At each end of its stroke a small air piston must land softly. This part is the stop between piston and end cap, one on each side, 20,000 a year.

- The piston face is flat to 14.8 mm. A 7.96 mm shaft stands out of it, with a half-round groove of 0.5 mm radius centred 0.5 mm from the face. The part must stay on the piston by itself.
- The cap face is flat, with a central opening of up to 8.9 mm at one end.
- The two faces should be 2.7 mm apart when the part just touches both. Metal meets if they close by 1.3 mm.
- It stops 0.15 J while air pushes with 201 N; the force should stay below 900 N.
- The cylinder bore is 16 mm. Air arrives at the rim and must act on the whole piston face at the start of the next stroke.
- It lives in grease and dry air.

The stop has to absorb energy in about half the 1.3 mm available, and hold on without glue. Injection moulded TPU of 95 Shore A does both and stands grease.

The ring is 14.6 mm outside, 8.8 mm inside and 2.7 mm thick, an area of 107 mm². Its stiffness is estimated at 1,350 N/mm, to be tested. It then sinks 0.65 mm: ½ × 1,350 × 0.65² = 285 mJ, against 150 mJ of motion plus 131 mJ from the air. The force is 880 N.

At the base an inner lip narrows to 7.1 mm. It stretches 12% over the shaft and snaps into the groove.

Three notches, 1.5 mm wide and 0.6 mm deep, cross the face that meets the cap. Without them a seated ring could seal, and air would push on only the 34 mm² outside it instead of the whole piston. The outer side tapers by 0.1 mm to leave the mould.

The part in build123d (millimetres):

```python
"""Cushion."""

from build123d import *

EDGE = 0.2
RUNNING_PLAY = 0.04
ROD_D = 8
COVE_R = 0.5  # radius of the half-round groove in the shaft
HUB_D = ROD_D - RUNNING_PLAY
CUSHION_D, CUSHION_BORE, CUSHION_L = 14.6, 8.8, 2.7  # 95 Shore A, 1350 N/mm: 0.15 J at 10 bar sinks it 0.65
CUSHION_LIP_D, CUSHION_LIP_W = 7.1, 0.4  # snaps into a cove
NOTCHES, NOTCH_W, NOTCH_L = 3, 1.5, 0.6  # let air under a seated cushion
DOWN = (Align.CENTER, Align.CENTER, Align.MAX)


def half_section(*corners):
    """Sketch to revolve about z, through corners given as (diameter, z)."""
    with BuildSketch(Plane.XZ) as section:
        with BuildLine():
            Polyline(*[(d / 2, z) for d, z in corners], close=True)
        make_face()
    return section.sketch


section = half_section((HUB_D, 0), (CUSHION_D, 0), (CUSHION_D - EDGE, CUSHION_L), (CUSHION_BORE + EDGE / 2, CUSHION_L), (CUSHION_BORE, 2 * COVE_R),
                       (HUB_D, 2 * COVE_R), (CUSHION_LIP_D, COVE_R + CUSHION_LIP_W / 2), (CUSHION_LIP_D, COVE_R - CUSHION_LIP_W / 2))
with BuildPart() as cushion:
    revolve(section, Axis.Z)
    with Locations((0, 0, CUSHION_L)), PolarLocations(CUSHION_D / 2, NOTCHES, start_angle=180):
        Box(CUSHION_D / 2, NOTCH_W, NOTCH_L, align=DOWN, mode=Mode.SUBTRACT)

result = cushion.part
```
